Packs of warm food stand on this piece inside a heated cabinet, and staff lift it out by hand every day to wipe it. Warm air must rise through it.

Datum: middle of the chamber, at the height of the pegs' axes; x right, y back, mm.
1. The chamber's side walls are at x ±208, with nut heads standing 0.5 proud.
2. Four pegs carry it, two on each wall, at y ±200. Each has a neck 8 in diameter and 9 long, starting at the nut heads, then a head 12 in diameter and 3 long.
3. Front to back, there is room from y −270 to y 260.
4. Load: 100 N of packs, about 10 kg, on a surface of at least 350 × 450.
5. It must not slide when a pack is pushed, and must seat wherever it is set down between the walls.
6. Air up to 90 °C; food contact; damp cleaning.

900 are needed a year.

I make it as a shallow tray turned upside down, in 0.8 mm 304 stainless for food contact. It is 410 × 500 mm, which leaves 2.5 mm to the nut heads on each side. The pegs' necks are 9 mm long, so the sides still land on them when the shelf is pushed fully across.

The sides turn down 20 mm. Ten kilograms puts 50 N on each side, about 1,875 N mm at mid-span, and 1,875 / 53 = 35 MPa. Notches 9 mm wide drop over the 8 mm necks and stop it sliding forward or back. They flare to 15 mm at the edge, so the shelf finds its pegs without aiming.

Air passes through 432 holes of 10 mm at 20 mm pitch, punched on a turret. Plain margins remain beside the bends. At front and rear, where hands take hold, a 10 mm lip turns the cut edge under.

CAD program (FreeCAD, mm):

```python
"""Shelf, drawn upside down: z = 0 is its top, 14 mm above the pegs' axes in use, and z points down."""

import FreeCAD as App
import Part
from FreeCAD import Vector

SHEET = 0.8
RADIUS = 1
RELIEF = 0.5
INSET = SHEET + RADIUS + RELIEF
SHELF_W, SHELF_D, SHELF_H, SHELF_LIP, SHELF_DROP, NOTCH_W, NOTCH_LEAD = 410, 500, 20, 10, 14, 9, 3
VENT_D = 10
VENT_PITCH = 20
VENT_COLUMNS = 18
SHELF_VENT_ROWS = 24
PEG_Y = 200
PEG_NECK = 8
BOTH = (-1, 1)


def block(w, d, height, z=0):
    """A box centred on the z axis, standing on z."""
    return Part.makeBox(w, d, height, Vector(-w / 2, -d / 2, z))


def round_ends(box, radius):
    """Round all four edges along x."""
    return box.makeFillet(radius, [e for e in box.Edges if e.BoundBox.XLength > 1])


def round_sides(box, radius):
    """Round the two bottom edges along y."""
    middle = box.BoundBox.Center.z
    edges = [e for e in box.Edges if e.BoundBox.YLength > 1 and e.BoundBox.ZMax < middle]
    return box.makeFillet(radius, edges)


def tray(w, d, height, end_lip):
    """A pan with four walls."""
    # Floor, end walls and their lips
    width = w - 2 * INSET
    ends = round_ends(block(width, d, height), RADIUS + SHEET)
    inside = round_ends(block(width, d - 2 * SHEET, height - 2 * SHEET, SHEET), RADIUS)
    opening = block(width, d - 2 * end_lip, height, height / 2)
    ends = ends.cut(inside).cut(opening)

    # Floor and side walls
    width = d - 2 * INSET
    sides = round_sides(block(w, width, height), RADIUS + SHEET)
    inside = round_sides(block(w - 2 * SHEET, width, height, SHEET), RADIUS)
    return ends.fuse(sides.cut(inside)).removeSplitter()


def notch(y):
    """A round-bottomed slot with a flared mouth, right across the shelf."""
    x = -SHELF_W
    r = NOTCH_W / 2
    bottom = SHELF_DROP - PEG_NECK / 2
    start = Vector(x, y - r, bottom + r)
    end = Vector(x, y + r, bottom + r)
    arc = Part.Arc(start, Vector(x, y, bottom), end).toShape()
    mouth = Part.makePolygon([
        end,
        Vector(x, y + r, SHELF_H - NOTCH_LEAD),
        Vector(x, y + r + NOTCH_LEAD, SHELF_H),
        Vector(x, y - r - NOTCH_LEAD, SHELF_H),
        Vector(x, y - r, SHELF_H - NOTCH_LEAD),
        start,
    ])
    return Part.Face(Part.Wire([arc] + mouth.Edges)).extrude(Vector(2 * SHELF_W, 0, 0))


# Four flared notches drop over the pegs; lips at front and rear turn the cut edges away from the fingers
notches = [notch(s * PEG_Y) for s in BOTH]
vents = [
    Part.makeCylinder(
        VENT_D / 2,
        SHEET,
        Vector(
            (i - (VENT_COLUMNS - 1) / 2) * VENT_PITCH,
            (j - (SHELF_VENT_ROWS - 1) / 2) * VENT_PITCH,
            0,
        ),
    )
    for i in range(VENT_COLUMNS)
    for j in range(SHELF_VENT_ROWS)
]

result = tray(SHELF_W, SHELF_D, SHELF_H, SHELF_LIP).cut(notches).cut(vents).removeSplitter()
Part.show(result)
```
